Design the floor of a benchtop fluidics station; 300 a year. x runs rearward, y left, z up from the bench.

- Four 38 mm feet, 3.5 high: x −40 and 200, y 243 and −355.
- Six pillars with M4 threads, 350 N in all: x 5 and 180, y 262, −30 and −262.
- Power supply, M4 threads: x 85 and 135, y 20 and 170. Its case covers y −12 to 202, and its fan needs fresh air from under the station.
- Circuit board on M3 posts: x 205.5 and 238.5, y 94 and 186.
- Facing rearward at x 262, z 34: a C14 inlet at y 250, DE-9 connectors at y 114 and 166.
- Facing left at y 293: a 19.2 x 13 rocker switch at x 210, z 36.
- Two M4 earth studs: x 195 and 218, y 215.

A plastic cover surrounds it down to z 14. The underside of the cover's floor is at z 55.5, but right of y −298, from x −54 to 48, a bottle pocket hangs down to z 14.5. Mains wiring lies inside.

Mains wiring and 350 N of pillar load call for an earthed metal floor. At 300 a year a press tool can't pay, so it is one blank of 2 mm DC01, laser-cut, bent into a shallow pan and powder coated. Both earth stud holes, and a 12 mm circle round each on top, must be masked from the powder, which would insulate the floor from its earth.

Each wall is as high as its job or neighbour sets. The rear wall rises to z 54 to hold the inlet and let the connectors through, 1.5 mm under the cover's floor. On the left only a panel round the switch, from x 180 rearward, goes that high; the rest stops at 22, like the front. The right wall ends at 14, because the bottle pocket hangs at 14.5. The walls stop 4.5 mm short of each corner, so that the bends don't run into each other.

Pillars and supply are screwed from below through 4.5 mm holes. Board posts and inlet nuts are pressed into 4.2 mm holes, which leaves no loose nuts near the mains. Seven slots, 100 x 4, beyond the supply's right end let in its air.

CAD program (build123d, mm):

```python
"""Plinth."""

import math
from build123d import *

SKIRT_Z = 14
WELL_Z = 58
INLET, DATA_Y, SWITCH_AT = (250, 34), (114, 166), (210, 36)
STEEL, FOOT_H = 2, 3.5
PLINTH_X, PLINTH_Y = (-70, 262), (-380, 293)
PILLARS = [(x, y) for x in (5, 180) for y in (262, -30, -262)]
SUPPLY_SCREWS = [(110 + x, 95 + y) for x in (-25, 25) for y in (-75, 75)]
EARTH_STUDS = [(218, 215), (195, 215)]
HUB_AT = (229.5, 140, 25.5)
HUB_HOLES = [(-24, -46), (-24, 46), (9, -46), (9, 46)]
CLEAR = {2.5: 2.9, 3: 3.4, 4: 4.5}
CLINCH = {3: 4.2, 4: 5.4}  # holes for self-clinching nuts and standoffs
ADD = Mode.ADD
CUT = Mode.SUBTRACT
AXES = {"x": (1, 0, 0), "y": (0, 1, 0), "z": (0, 0, 1)}


class Via(tuple):
    """A point of a contour that an arc passes through."""


def contour(*points):
    """A face from its corners (u, v), rounded corners (u, v, radius) and Via points."""
    at, runs = [Vector(p[0], p[1]) for p in points], []
    for k, p in enumerate(points):
        if len(p) == 3 and p[2]:
            a, b = (at[k - 1] - at[k]).normalized(), (at[(k + 1) % len(at)] - at[k]).normalized()
            half = math.acos(a.dot(b)) / 2
            runs.append([at[k] + a * (p[2] / math.tan(half)), at[k] + (a + b).normalized() * (p[2] / math.sin(half) - p[2]), at[k] + b * (p[2] / math.tan(half))])
        else:
            runs.append([at[k]])
    edges = []
    for k, run in enumerate(runs):
        ahead = runs[(k + 1) % len(runs)][0]
        if isinstance(points[k], Via):
            edges.append(Edge.make_three_point_arc(runs[k - 1][-1], run[0], ahead))
            continue
        if len(run) == 3:
            edges.append(Edge.make_three_point_arc(*run))
        if not isinstance(points[(k + 1) % len(runs)], Via) and (ahead - run[-1]).length > 1e-6:
            edges.append(Edge.make_line(run[-1], ahead))
    face = Face(Wire(edges))
    return face if face.normal_at().Z > 0 else -face


def oblong(u0, u1, v0, v1, radius=0):
    return contour((u0, v0, radius), (u1, v0, radius), (u1, v1, radius), (u0, v1, radius))


def disc(centre, d):
    return Face(Wire.make_circle(d / 2, Plane(origin=(*centre, 0))))


def strip(t, *line, radius=None):
    """The section of a sheet bent along a line. The line is one face of the sheet, and the metal lies to its left."""
    at, radius = [Vector(*p) for p in line], radius or t
    ways = [(b - a).normalized() for a, b in zip(at, at[1:])]
    near, far = [], []
    for p, a, b in zip(at, [ways[0], *ways], [*ways, ways[-1]]):
        turn = a.cross(b).Z
        q = p + Vector(-a.Y - b.Y, a.X + b.X) * (t / (1 + a.dot(b)))
        radii = (0, 0) if abs(turn) < 1e-9 else (radius + t, radius) if turn > 0 else (radius, radius + t)
        near.append((p.X, p.Y, radii[0]))
        far.append((q.X, q.Y, radii[1]))
    return contour(*near, *far[::-1])


def plane(axis, at):
    """The sketch plane across an axis. Its u and v are y, z for "x"; x, z for "y"; x, y for "z"."""
    return {"x": Plane.YZ, "y": Plane.XZ, "z": Plane.XY}[axis].offset(-at if axis == "y" else at)


def prism(axis, start, end, *faces, mode=ADD):
    """Sketches the faces across an axis, and extrudes them from start to end."""
    with BuildSketch(plane(axis, start)) as sketch:
        add(list(faces))
    extrude(sketch.sketch, amount=end - start, dir=AXES[axis], mode=mode)


def rods(axis, start, end, centres, d, mode=ADD):
    prism(axis, start, end, *[disc(c, d) for c in centres], mode=mode)


def holes(axis, start, end, centres, d):
    rods(axis, start, end, centres, d, CUT)


def moved(points, by):
    return [tuple(a + b for a, b in zip(p, by)) for p in points]


INLET_SCREWS = [(INLET[0] + s * 20, INLET[1]) for s in (-1, 1)]

(front, rear), (right, left), zone = PLINTH_X, PLINTH_Y, 2 * STEEL + 0.5
with BuildPart() as pan:
    prism("y", right + zone, left - zone, strip(STEEL, (front, 22), (front, FOOT_H), (rear, FOOT_H), (rear, WELL_Z - 4)))
    prism("x", front + zone, rear - zone, strip(STEEL, (right, SKIRT_Z), (right, FOOT_H), (left, FOOT_H), (left, 22)))
    x, z = SWITCH_AT
    prism("y", left - STEEL, left, contour((x - 30, 21), (x - 30, WELL_Z - 4, 3), (rear - zone, WELL_Z - 4), (rear - zone, 21)))
    prism("y", left - STEEL, left, oblong(x - 9.6, x + 9.6, z - 6.5, z + 6.5), mode=CUT)  # rocker switch, 19.2 x 13
    holes("z", 0, 8, PILLARS + SUPPLY_SCREWS, CLEAR[4])
    holes("z", 0, 8, moved(HUB_HOLES, HUB_AT), CLINCH[3])
    holes("z", 0, 8, EARTH_STUDS, 4)
    prism("z", 0, 8, *[oblong(60, 160, y - 2, y + 2, 1.9) for y in range(-110, -40, 10)], mode=CUT)  # air for the supply
    y, z = INLET
    prism("x", rear - 3, rear + 1, oblong(y - 14, y + 14, z - 14, z + 14, 1), *[oblong(v - 16, v + 16, z - 7.5, z + 7.5, 2) for v in DATA_Y], mode=CUT)  # IEC 60320 C14; DE-9
    holes("x", rear - 3, rear + 1, INLET_SCREWS, CLINCH[3])

result = pan.part
```
